- Job: the sliding half of a door closer's adjustable forearm, between the sleeve and the shoe on the door frame.
- Datum: the shoe's pivot axis.
- Sleeve: inside 15 x 6 mm with 1.5 mm corner radii. Its upper wall, 1.5 mm thick, has a slot for an M5 x 6 clamp screw that threads into the rod.
- The elbow is 250.5 mm from the pivot at the shortest setting, when the screw stands 97.5 mm from the elbow. Solid metal fills the sleeve up to 66 mm from the elbow.
- Pivot: a 6 mm pin in two plastic bushes, pushed in from both sides. Their spigots are 7.9 mm in diameter and 2.5 mm long, their flanges 3.3 mm thick. The shoe's ears are 13 mm apart, and its base is 11.5 mm from the pivot.
- Load: 460 N of pull. Visible, in dark bronze.
- Yearly need: 200,000.

The screw's place follows from the shortest setting: 250.5 - 97.5 = 153 mm from the pivot. The rod runs 12 mm past it and ends 165 mm from the pivot, which still leaves 19 mm to the solid end of the sleeve.

Round-edged flat bar of S235, 14 x 5.5 mm, slides in the sleeve with room for a powder coat. The thickness also suits both ends. The two spigots fill 5 mm of it without meeting, and with the flanges it makes 12.1 mm between ears 13 mm apart. The clamp screw has 4.5 mm of thread in it and doesn't come through.

The pivot hole is 8 mm, and the end is rounded to 8 mm radius, 3.5 mm clear of the shoe's base. Beside the hole 3 mm is left on each side, 27.6 mm² in all with the rounded edges: 460 / 27.6 = 17 MPa.

The bar is sawn, rounded, drilled and tapped. Thread and clamping face are masked, so the clamp holds steel on steel.

The part in FreeCAD (millimetres):

```python
"""Rod."""

import FreeCAD as App
import Part
from FreeCAD import Vector

ROD_W, ROD_T, ROD_R, ROD_L, ROD_TAIL, ROD_EYE = 14, 5.5, 2.5, 165, 12, 8
CLAMP_D = 5

# The half turn keeps the cylinder's seam off the rounded end
end_round = Part.makeCylinder(ROD_EYE, 2 * ROD_T, Vector(0, 0, -ROD_T))
end_round.rotate(Vector(0, 0, 0), Vector(0, 0, 1), 180)
end_waste = Part.makeBox(
    ROD_W, 2 * ROD_W, 2 * ROD_T, Vector(0, -ROD_W, -ROD_T)
).cut(end_round)

rod = Part.makeBox(
    ROD_L + ROD_W, ROD_W, ROD_T, Vector(-ROD_L, -ROD_W / 2, -ROD_T / 2)
)
long_edges = [e for e in rod.Edges if e.BoundBox.XLength > ROD_L]
rod = rod.makeFillet(ROD_R, long_edges).cut(end_waste)

eye = Part.makeCylinder(ROD_EYE / 2, 2 * ROD_T, Vector(0, 0, -ROD_T))
clamp = Part.makeCylinder(
    CLAMP_D / 2, 2 * ROD_T, Vector(ROD_TAIL - ROD_L, 0, -ROD_T)
)  # M5

result = rod.cut(eye).cut(clamp)
Part.show(result)
```
